- Moves an actuator's rod along a turning Tr 12 x 3 steel screw: 1,900 N peak both ways, 2.6 N m, 7 mm/s. 50,000 a year.
- Datum: screw axis, the nut's rear face; z toward the rod.
- Rod end: 20 mm outside; inside, a 17.1 mm pilot, then M17 x 1 from 6.5 to 19 mm deep. Three M3 screws enter 3.2 mm from its end, at ±60° and 180°.
- Tube bore, as extruded: R13.5, then flanks closing at 15.6° to a flat at x = 18.5. Lips: x = 10.3 to 12.3 beyond y = 8.7; x = 16 to 17.1 beyond y = -7.
- Limit switches: bodies from x = 10.9, back at y = 4.4; plungers at x = 14.1, free end y = -7.4, open after 0.5 ±0.3 mm, 1.3 mm travel. At the stroke's ends they stand at z = 4.7 and 8.3. Their strip floats 0.5 mm each way in y, so they can follow the nut.
- Hard stops, if a switch fails: 4 mm beyond the stroke at each end. The flat bearing boss round the screw meets the nut's rear face; a guide on the screw's tip meets the nut's front end, inside the rod.
- Greased, -20 to +75 °C.

Acetal runs well on greased steel and can be moulded with all the side features. Bore and threads are cut afterwards, because they must be concentric and timed to the rod.

The screw thread runs the full 28 mm. Nine turns of about 50 mm² carry 1,900 N at some 4 MPa. Three fins, 3 mm thick, follow the tube's bore with 0.2 mm play; a solid block would sink as it cooled.

A cam and a horn grip each switch between them, so play in the tube doesn't alter the pressing depth of about 1.2 mm. The horn's back meets the tube's lip in one direction of torque, and the cam's side meets the flank in the other. At the horn's lever of about 11 mm that is some 240 N.

The rod screws onto a 15 mm spigot and sits tight on the flange, which takes push. Pull adds at most 26 MPa at the spigot's thread root to what the tightening puts there. Three cross holes take the M3 screws as keys. Creep at high temperature needs a test.

The model, in CadQuery:

```python
"""Drive nut."""

import math
import cadquery as cq

BOX_NOSE = 20
TUBE_R, TUBE_FLAT_W = 15, 20
TUBE_WALL = 1.5
FLANK = math.asin(TUBE_R / math.hypot(BOX_NOSE, TUBE_FLAT_W / 2)) - math.atan2(TUBE_FLAT_W / 2, BOX_NOSE)
BORE_R, BORE_FLAT = TUBE_R - TUBE_WALL, BOX_NOSE - TUBE_WALL
LIP_X = 16
KEY_Y = 8.7
SCREW_D = 12
LEAD = 3
NUT_MINOR, NUT_MAJOR = 9, 12.5
THREAD_ANGLE, THREAD_GAP = 30, 1.6  # width of each groove at the pitch line
FINS, FIN_T, FIN_GAP, FACING_STOCK = 3, 3, 2, 0.4
FLANGE_L = FINS * FIN_T + (FINS - 1) * FIN_GAP
NUT_PLAY, NUT_FLAT, NUT_WEB_T, NUT_HUB_D = 0.2, 9.3, 1.9, 16
SPIGOT_D = 17
SPIGOT_L = 15
NUT_L = FLANGE_L + SPIGOT_L
LOCK_ANGLES, LOCK_Z, LOCK_HOLE = (60, 180, -60), 3.2, 3.2  # three M3 screws in the rod's wall stand in holes of the spigot as keys
CAM_X = LIP_X - NUT_PLAY  # the cam runs under a lip of the tube, which keeps the nut off the switches
CAM_FLAT, CAM_RAMP, CAM_RISE, CAM_DRAFT = (5, 8), 4.8, 2, 1.5
HORN_X, HORN_PLAY, HORN_RAMP, HORN_RISE = 11.8, 0.1, 3, 1  # it backs the switch opposite the cam
SWITCH_T = 6.4
SWITCH_FOOT = 2.9
PLUNGER_FREE = 8.9
STRIP_T = 1.1
STRIP_BACK = BORE_FLAT - 0.1
STRIP_FACE = STRIP_BACK - STRIP_T
SWITCH_Y, PLUNGER_LINE = 1.5, STRIP_FACE - SWITCH_T / 2
PRESSED = 1.2
CAM_Y, HORN_Y = SWITCH_Y - PLUNGER_FREE + PRESSED, SWITCH_Y + SWITCH_FOOT + HORN_PLAY


def polar(r, angle, x=0):
    return x + r * math.cos(math.radians(angle)), r * math.sin(math.radians(angle))


def slope(angle):
    return math.tan(math.radians(angle))


def tube_outline(r, flat):
    """The tube's family of sections: a radius, two tangent flanks and a flat."""
    x, y, corner = r * math.sin(FLANK), r * math.cos(FLANK), (r - flat * math.sin(FLANK)) / math.cos(FLANK)
    return (
        cq.Workplane("XY")
        .moveTo(x, -y)
        .lineTo(flat, -corner)
        .lineTo(flat, corner)
        .lineTo(x, y)
        .threePointArc((-r, 0), (x, -y))
        .close()
    )


def thread_groove(inner, outer, widens):
    """One turn of a Tr 12 x 3 groove, which widens outward (1) in the screw and inward (-1) in the nut."""
    pitch_r = (SCREW_D - LEAD / 2) / 2
    path = cq.Workplane(obj=cq.Wire.makeHelix(LEAD, LEAD, pitch_r))
    profile = [
        (r, side * (THREAD_GAP / 2 + widens * (r - pitch_r) * slope(THREAD_ANGLE / 2)))
        for r, side in ((inner, -1), (outer, -1), (outer, 1), (inner, 1))
    ]
    return cq.Workplane("XZ").polyline(profile).close().sweep(path, isFrenet=True)


def turned(*profile):
    """A solid of revolution about Z from (radius, z) points."""
    return cq.Workplane("XZ").polyline(profile).close().revolve(360, (0, 0, 0), (0, 1, 0))


def radial(angle, r, z):
    """A plane that faces away from the rod's axis."""
    return cq.Plane(origin=(*polar(r, angle), z), xDir=(0, 0, 1), normal=(*polar(1, angle), 0))


def nut_moulding():
    """The nut before it is bored and threaded; z = 0 is its rear face."""
    reach, lean = BORE_R + 1, (BORE_R + 1) * slope(1)

    # fins, drafted from the middle; the rear face is flat, and stops on the bearing boss
    fins = cq.Workplane("YZ", origin=(NUT_FLAT, 0, 0))
    for k in range(FINS):
        z0 = k * (FIN_T + FIN_GAP)
        z1 = z0 + FIN_T + FACING_STOCK * (k == FINS - 1)
        rear = [(-reach, z0 + lean), (0, z0), (reach, z0 + lean)] if k else [(-reach, z0), (reach, z0)]
        fins = fins.polyline([*rear, (reach, z1 - lean), (0, z1), (-reach, z1 - lean)]).close()
    fins = fins.extrude(-NUT_FLAT - reach)

    # the web that carries cam and horn
    back = NUT_FLAT - NUT_WEB_T
    web = (
        cq.Workplane("XY", origin=(0, 0, FIN_T / 2))
        .polyline([(back, 0), (back + lean, -reach), (NUT_FLAT, -reach), (NUT_FLAT, reach), (back + lean, reach)])
        .close()
        .extrude(FLANGE_L - FIN_T)
    )

    (z0, z1), crest = CAM_FLAT, CAM_Y + (PLUNGER_LINE - NUT_FLAT) * slope(CAM_DRAFT)
    first, last, toe = z0 - CAM_RAMP, z1 + CAM_RAMP, crest - CAM_RISE
    cam = (
        cq.Workplane("YZ", origin=(NUT_FLAT, 0, 0))
        .polyline([(-reach, first), (toe, first), (crest, z0), (crest, z1), (toe, last), (-reach, last)])
        .close()
        .extrude(CAM_X - NUT_FLAT, taper=CAM_DRAFT)
    )

    # the horn; its back takes the screw's torque to the tube's key
    back, first, last = KEY_Y - NUT_PLAY, first + 0.2, last - 0.2
    horn = (
        cq.Workplane("YZ", origin=(NUT_FLAT, 0, 0))
        .polyline([
            (HORN_Y + HORN_RISE, first), (back - 0.5, first), (back, first + 1.5), (back, last - 1.5), (back - 0.5, last),
            (HORN_Y + HORN_RISE, last), (HORN_Y, last - HORN_RAMP), (HORN_Y, first + HORN_RAMP),
        ])
        .close()
        .extrude(HORN_X - NUT_FLAT)
    )

    # the tube's bore, with a lead-in for it
    fit = (
        tube_outline(BORE_R - NUT_PLAY, BORE_FLAT)
        .extrude(FLANGE_L + FACING_STOCK)
        .faces(">Z")
        .edges()
        .chamfer(1)
    )

    hub = cq.Workplane("XY", origin=(0, 0, FIN_T / 2)).circle(NUT_HUB_D / 2).extrude(FLANGE_L - FIN_T)
    spigot = cq.Workplane("XY", origin=(0, 0, FLANGE_L)).circle(SPIGOT_D / 2 + 0.15).extrude(SPIGOT_L)
    core = cq.Workplane(obj=cq.Solid.makeCone(NUT_MINOR / 2 - 0.1, NUT_MINOR / 2 - 0.4, NUT_L))
    return fins.union(web).union(cam).union(horn).intersect(fit).union(hub).union(spigot).cut(core)


spigot, bore = SPIGOT_D / 2, NUT_MINOR / 2
groove = thread_groove(bore - 0.2, NUT_MAJOR / 2, -1)
thread = (
    cq.Workplane("XY")
    .pushPoints([(0, 0, (k - 1.5) * LEAD) for k in range(math.ceil(NUT_L / LEAD) + 2)])
    .eachpoint(lambda loc: groove.val().moved(loc))
)
nut = (
    nut_moulding()
    .cut(turned((spigot, FLANGE_L), (BOX_NOSE, FLANGE_L), (BOX_NOSE, NUT_L), (spigot - 0.7, NUT_L), (spigot, NUT_L - 0.7)))
    .cut(cq.Workplane("XY").circle(bore).extrude(NUT_L).rotate((0, 0, 0), (0, 0, 1), 90))
    .cut(thread)
)
for a in LOCK_ANGLES:
    nut = nut.cut(cq.Workplane(radial(a, 0, FLANGE_L + LOCK_Z)).circle(LOCK_HOLE / 2).extrude(SPIGOT_D))

result = nut
```
